Two printed side plates stand 19 mm apart in the rope drive of a hand exoskeleton, and this part bridges them at three places. At two of these an acetal rope pulley turns on it, 18.4 mm wide with a 6.0 mm bore; at the third it only keeps the plates apart. Each plate has a round seat for it, 6.2 mm across and 2 mm deep, and an M3 bolt runs through both plates on the same axis. Four ropes pull with 100 N together at most, and turn round the pulley, so it sees up to 200 N. The pulleys turn slowly, about 1.3 turns each way, indoors, without oil. We need 60 a year.

The bolt already runs through the axis, so the axle is a sleeve round it. The pulley then never runs on a thread, and tightening the bolt can't pinch it. The length is 19 + 2 × 2 = 23 mm, from seat floor to seat floor, so the sleeve takes the bolt's clamping and holds the plates apart.

Turned 6061 aluminium is light and gives dry acetal a smooth journal. The outside is 5.9 mm: 0.1 mm of running play in the pulley and 0.3 mm in the printed seats. The bore is 3.2 mm for the M3 bolt.

With 200 N taken at the middle of a 21 mm span, bending is 200 × 21 / 4 = 1050 N mm. The tube's section modulus is 18 mm³, which gives 57 MPa, low for this alloy. Both outer edges have a 0.3 mm chamfer to find the seats. One size serves all three places.

The part in OpenSCAD (millimetres):

```openscad
// Axle.

$fn = 96;

CHAMFER = 0.3;  // lead-in on turned pieces
FRAME_IN = 9.5;
AXLE_D = 6;
AXLE_SEAT = 2;
AXLE = [AXLE_D - 0.1, 3.2, 2 * (FRAME_IN + AXLE_SEAT)];  // diameter, hole, length


// A round piece about z, from its half section (radius, z).
module turned(points) {
    rotate_extrude()
        polygon(points);
}


module sleeve(d, hole, length) {
    turned([
        [hole / 2, 0],
        [d / 2 - CHAMFER, 0],
        [d / 2, CHAMFER],
        [d / 2, length - CHAMFER],
        [d / 2 - CHAMFER, length],
        [hole / 2, length]
    ]);
}


sleeve(AXLE[0], AXLE[1], AXLE[2]);
```
